- Lies between a clamping cam and the steel plate that it presses on, so that the turning cam cannot drag the plate along.
- Datum: a 3 mm rivet with a 5.2 mm head, in the floor of a channel in the clamp's cap. The channel is 11.5 mm wide, starts 5 mm before the rivet with corners of 3.5 mm radius and faces the plate, 4.5 mm away. The cap ends 30 mm after the rivet.
- The cam, 5.2 mm wide, bears 22 mm after the rivet. Shut, it stands 4.1 mm from the channel's floor; raised, 1.5 mm. The spring must follow it.
- A moving lug comes within 3.2 mm of the floor, up to 9 mm after the rivet.
- Cam load through the spring: 400 N, forced 1,600 N.
- 8,000 a year, indoors.

Only 0.4 mm lies between the shut cam and the plate, so that is the thickness. Hard spring strip is blanked 11 mm wide, given a 3.3 mm rivet hole and corners of 2 mm radius, and blackened.

The leaf stays flat against the channel for 8 mm past the rivet, over the lug. It then slopes down at 25° and runs flat along the plate under the cam, to 28 mm. This is its clamped shape. It is formed 12° flatter at the knee, so that it rises about 3 mm when free and still touches the cam when that is raised by 2.6 mm.

The clamp load only squeezes the flat end. Bending comes from the 3 mm: from the rivet head's edge, 19.4 mm away, it is 3 × 205,000 × 0.4 × 3/(2 × 19.4²), about 980 MPa. Hard strip takes that, and mild steel would stay bent.

CAD program (CadQuery, mm):

```python
"""Leaf spring, drawn clamped.

X runs from the rivet towards the cam, with the rivet at x = 94. The channel's floor lies on z = 6.5 and the plate's face on z = 2.
"""

from math import radians, tan
import cadquery as cq

BREAKER_T = 2
ARCH_H = 4.5
LEAF_START, LEAF_PIN_U, LEAF_KNEE, LEAF_END, LEAF_W, LEAF_T = 90, 94, 102, 122, 11, 0.4
LEAF_ANGLE, LEAF_R, LEAF_CORNER_R, LEAF_HOLE = 25, 3, 2, 3.3
CHANNEL_DEPTH = 2
LEAF_TOP = ARCH_H + CHANNEL_DEPTH


def leaf_corners():
    high = LEAF_TOP - LEAF_T
    return [(LEAF_START, high), (LEAF_KNEE, high), (LEAF_KNEE + (high - BREAKER_T) / tan(radians(LEAF_ANGLE)), BREAKER_T), (LEAF_END, BREAKER_T)]


def edge_at(point):
    """Selects the bend edge that runs across the leaf through a point of its section."""
    return cq.selectors.NearestToPointSelector((point[0], 0, point[1]))


under = leaf_corners()
miter = LEAF_T * tan(radians(LEAF_ANGLE / 2))
top = [(x + dx, z + LEAF_T) for (x, z), dx in zip(under, (0, miter, miter, 0))]

leaf = (
    cq.Workplane("XZ")
    .polyline(under + top[::-1])
    .close()
    .extrude(LEAF_W / 2, both=True)
)

# the inside of each bend has LEAF_R, the outside is concentric with it
leaf = leaf.edges("|Y").edges(edge_at(under[1]) + edge_at(top[2])).fillet(LEAF_R)
leaf = leaf.edges("|Y").edges(edge_at(top[1]) + edge_at(under[2])).fillet(LEAF_R + LEAF_T)

leaf = (
    leaf.edges("|Z")
    .fillet(LEAF_CORNER_R)
    .faces(">Z")
    .workplane(origin=(LEAF_PIN_U, 0, 0))
    .hole(LEAF_HOLE)
)

result = leaf
```
